This is the moving iron of a plug-in relay, 500,000 a year: it rocks 2.2 degrees on the yoke's end edge, drawn by an estimated 2 N toward a pole 8 mm across, centred 10 mm below that edge. Measured from the edge's middle, the yoke has lugs 12 mm apart that reach 1.5 mm down, a spring of 0.4 mm wire pulls rearward with 3.5 N at 2.5 mm above, and a plastic contact carrier in front holds on with two 1.8 mm studs at 3.3 mm to each side and 5.2 mm below, while its eave passes 1 mm above, leaving 3.4 mm open in the middle. At the pole's centre the part holds a 1.5 mm brass pin with a 2.2 mm, 90 degree countersunk head toward the pole.

A flat plate is enough, because the yoke's edge is the hinge. I stamp it from 1.2 mm DC01, a soft steel that carries flux well, and plate it with brass.

It is 14 mm wide and covers the whole pole. Its narrowest iron on the way to the hinge is beside the two 1.9 mm stud holes: (14 - 3.8) x 1.2 = 12.2 mm². With the gap open, a pull of 2 N needs about 16 µWb, so the steel works at 16 / 12.2 = 1.3 T, which soft steel can carry.

The neck is 11.7 mm wide and runs between the lugs with 0.15 mm on each side. The shoulders lie 0.3 mm below the lugs, so only the edge bears.

A tail 2 mm wide rises through the gap in the eave, notched on both sides at 2.5 mm to keep the spring's hook at its height. At its root it sees 3.5 x 1.6 / 0.48 = 12 MPa. The pin's hole is 1.44 mm, for a press of 0.06 mm.

The model, in CadQuery:

```python
"""Armature."""

import cadquery as cq

YOKE_T = 1.5
YOKE_H = 10
YOKE_WAIST = 12
POST_W = 2
POLE_D = 8
STOP_PIN_D = 1.5
STOP_HEAD_D = 2.2
PRESS = 0.06
SPRING_Z = 2.5
HOOK_TOP = 3.9
ARMATURE_T = 1.2
ARMATURE_W = 14
NECK_TOP = 0.9
STUDS = [(-3.3, -5.2), (3.3, -5.2)]
STUD_D = 1.8


def mirrored(half):
    """The corners (u, v, radius) of an outline that is symmetric about u = 0."""
    return half + [(-u, v, r) for u, v, r in reversed(half)]


def hook_post(z):
    """Corners of a post that stands above height z, notched for the spring's hook."""
    side = POST_W / 2
    return [(side, z + SPRING_Z - 0.7, 0), (side - 0.3, z + SPRING_Z, 0.7), (side, z + SPRING_Z + 0.7, 0), (side, z + HOOK_TOP, 0.5)]


NECK_Y, SHOULDER_Z = YOKE_WAIST / 2 - 0.15, -YOKE_T - 0.3
ARMATURE_OUTLINE = mirrored([(3, -YOKE_H - POLE_D / 2, 1), (ARMATURE_W / 2, -8.5, 1), (ARMATURE_W / 2, SHOULDER_Z, 0.6), (NECK_Y, SHOULDER_Z, 0),
                             (NECK_Y, NECK_TOP, 0.6), (POST_W / 2, NECK_TOP, 0.6), *hook_post(0)])
STOP_PIN_PLACE = cq.Workplane("ZY", origin=(0, 0, -YOKE_H))

armature = (
    cq.Workplane("YZ")
    .polyline([(u, v) for u, v, _ in ARMATURE_OUTLINE])
    .close()
    .pushPoints(STUDS)
    .circle(STUD_D / 2 + 0.05)
    .extrude(ARMATURE_T)
)
for u, v, radius in ARMATURE_OUTLINE:
    if radius:
        corner = cq.selectors.NearestToPointSelector((ARMATURE_T / 2, u, v))
        armature = armature.edges(corner).fillet(radius)

armature = armature.copyWorkplane(STOP_PIN_PLACE).cskHole(STOP_PIN_D - PRESS, STOP_HEAD_D, 90)

result = armature
```
